Each wheel of a rock crawler is driven through a standard 12 mm hexagon on its axle. The rim is a thin moulding with a flat centre; this part passes the torque from hexagon to rim.

Requirements, measured inboard from the rim's flat inner face:

- Rim: a round flat 26 mm across, with six holes for M2 screws on a radius of 8.2 mm. The screws reach 6 mm past the face.
- Hexagon: 12 mm across flats, 5.4 mm long; its outer end lies at 2 mm.
- Axle: an M4 thread through the centre; its nut clamps rim and part against the hexagon.
- The housing of the axle's outer bearing ends at 9 mm on the front wheels and at 7.7 mm on the rear ones.
- Torque: up to 3.8 N m, when one wheel takes the whole drive.
- Wet and gritty.
- 16,000 a year.

The torque enters by six flats and leaves by six screws: 3.8 / (6 x 0.0082) = 77 N each, before the nut's clamping helps. A thick moulded disc of PA6-GF30 takes both.

It is 22.6 mm across, inside the rim's 26 mm flat, and 7 mm thick, which leaves 0.7 mm to the nearer bearing housing. The hexagonal pocket is 12.15 mm across flats and 5 mm deep, so it holds nearly the whole hexagon. The 2 mm floor is what the nut clamps, with a 4.2 mm hole for the axle.

The screw holes stand opposite the flats, where the pocket is narrowest. That leaves about 1.3 mm between hole and pocket; opposite the corners there would be almost nothing. Outside the holes there is 2.2 mm. They run right through and are cored for thread-forming screws. The pocket widens by 0.6 degrees a side toward its mouth, so it leaves the mould and slips on easily.

CAD program (OpenSCAD, mm):

```openscad
// Wheel hub. Takes the 12 mm hex behind the rim. z runs outward from the wheel's middle; the rim's flat inner face is at z = 3.5

$fn = 96;

TRACK = 253;
WHEEL_Y = TRACK / 2;
DRAFT = 1;
PIN_DRAFT = 0.6;
HEX_OUT = 128;
HEX_FLATS = 12;
HUB_SCREWS = 6;
HUB_SCREW_R = 8.2;
DISC_IN = 3.5;
HEX_FLOOR = HEX_OUT - WHEEL_Y;

// A round that runs down from z = 0 and narrows by the draft.
module stud(d, length, draft = 0) {
    translate([0, 0, -length])
        cylinder(h = length, r1 = d / 2 - length * tan(draft), r2 = d / 2);
}

// A cored hole for a thread-forming screw.
module pilot(depth, d) {
    translate([0, 0, 0.3])
        stud(d + 0.06, depth + 0.3, PIN_DRAFT);
}

// A hexagonal pocket that runs down from z = 0 and widens by the draft.
module hex_pocket(flats, depth, draft) {
    translate([0, 0, -depth])
        cylinder(
            h = depth,
            r1 = (flats / 2 + depth * tan(draft)) / cos(30),
            r2 = flats / 2 / cos(30),
            $fn = 6
        );
}

difference() {
    translate([0, 0, DISC_IN])
        stud(2 * 11.3, 7, DRAFT);

    translate([0, 0, HEX_FLOOR])
        hex_pocket(HEX_FLATS + 0.15, 6, PIN_DRAFT);

    cylinder(h = 60, d = 4.2, center = true);

    for (k = [0 : HUB_SCREWS - 1])
        rotate([0, 0, 360 * (k + 0.5) / HUB_SCREWS])
            translate([HUB_SCREW_R, 0, DISC_IN])
                pilot(8, 1.65);
}
```
